A steering servo on the front axle of a patrol robot swings this lever from 57° one way to 37° the other. The lever is welded to a keyed steel hub with a 24 mm spigot below a 28 mm shoulder. An M10 bolt, 65 mm from the servo's axis, carries the drag link's ball joint on a spacer 18 mm across, so that the link's line lies 17 mm below the lever's underside. The servo's peak torque is 64 N m. At the 57° end this becomes a push or pull of 1.8 kN in the link, of which 1.5 kN runs along the lever. Expect road spray; 100 a year.

The hard case is not the torque but the link hanging low. With an 8 mm plate its line is 21 mm below the plate's middle, so 1.5 kN along the lever bends it with 32 N m. Beside the spacer the plate is about 26 mm wide, which gives roughly 115 MPa, or 120 with the direct pull. The 1 kN across the lever twists it as well, with about 45 MPa of shear. S355 carries both together twice over.

A flat laser-cut blank is enough. Its outline runs like a belt round a 20 mm radius at the hub and a 12 mm radius at the bolt, so it is widest where the torque enters. The 24.2 mm hole slips over the spigot, the shoulder sets the height, and almost 8 mm of plate remains round the hole for the weld. The bolt hole is 10.2 mm, which still leaves 0.2 mm of play, so it is the bolt's clamp that keeps the joint from shifting when the steering reverses. At a friction of 0.15 the link's 1.8 kN needs 12 kN of clamp; an M10 bolt of grade 8.8, tightened to 45 N m, gives about 20 kN. After welding, lever and hub are zinc plated together.

The part in CadQuery (millimetres):

```python
"""Servo arm."""

import math
import cadquery as cq

BOLT = 10
STEER_PLATE = 8
SERVO_ARM = 65

HUB_R = 20
TIP_R = 12

# The straight sides touch both end circles along the same radial direction
s = (HUB_R - TIP_R) / SERVO_ARM
c = math.sqrt(1 - s**2)

arm = (
    cq.Workplane("XY")
    .moveTo(-HUB_R * c, -HUB_R * s)
    .lineTo(-TIP_R * c, -SERVO_ARM - TIP_R * s)
    .threePointArc((0, -SERVO_ARM - TIP_R), (TIP_R * c, -SERVO_ARM - TIP_R * s))
    .lineTo(HUB_R * c, -HUB_R * s)
    .threePointArc((0, HUB_R), (-HUB_R * c, -HUB_R * s))
    .close()
    .extrude(STEER_PLATE)
    .faces(">Z")
    .workplane(origin=(0, 0, STEER_PLATE))
    .hole(24.2)
    .faces(">Z")
    .workplane(origin=(0, -SERVO_ARM, STEER_PLATE))
    .hole(BOLT + 0.2)
)

result = arm
```
